- Gives the top edge of an electrical box something to screw its cover to.
- Datum: the box's top edge and its middle.
- Sits between two 2 mm side walls, 291 mm apart inside, and is welded to them, with its face flush with their front edges.
- With the cover on, the back of this part can't be reached.
- Cover: 2 mm steel, up to 4.8 kg, held by four M6 x 10 screws. Two of them are here, 110 mm either side of the middle and 16 mm below the top edge.
- The cover comes off for service, again and again.
- Painted with the box.
- 900 a year.

Nobody can hold a nut behind this edge once the cover is on, so the thread has to be in the part. A flat bar 6 mm thick can be tapped directly. After passing the 2 mm cover, an M6 x 10 screw has 8 mm left, so it fills all 6 mm of thread. The cover's 47 N or so is no load for that.

I saw 30 x 6 mm S235 bar to 291 mm, the full width between the walls, so both ends can be welded. The holes are 16 mm below the top edge, which puts them 1 mm off the bar's centre line; the bar therefore has a right way up. The thick bar also keeps the thin side walls square at the open front. It is drilled, tapped, welded in and painted with the box, with both threads plugged, as paint in them would jam the screws.

The part in FreeCAD (millimetres):

```python
"""Cover lip. The origin is the bar's centre, 15 mm below the box's top edge; Y points up and Z toward the cover."""

import FreeCAD as App
import Part
from FreeCAD import Vector

SHEET = 2
STRIP_W = 30
STRIP_T = 6
BOX_W = 295
COVER_SCREW_X = 110
COVER_SCREW_IN = 16
COVER_SCREW_D = 6  # tapped

length = BOX_W - 2 * SHEET
bar = Part.makeBox(length, STRIP_W, STRIP_T, Vector(-length / 2, -STRIP_W / 2, -STRIP_T / 2))
holes = [
    Part.makeCylinder(
        COVER_SCREW_D / 2,
        STRIP_T + 2,
        Vector(s * COVER_SCREW_X, STRIP_W / 2 - COVER_SCREW_IN, -STRIP_T / 2 - 1),
    )
    for s in (-1, 1)
]

result = bar.cut(holes)
Part.show(result)
```
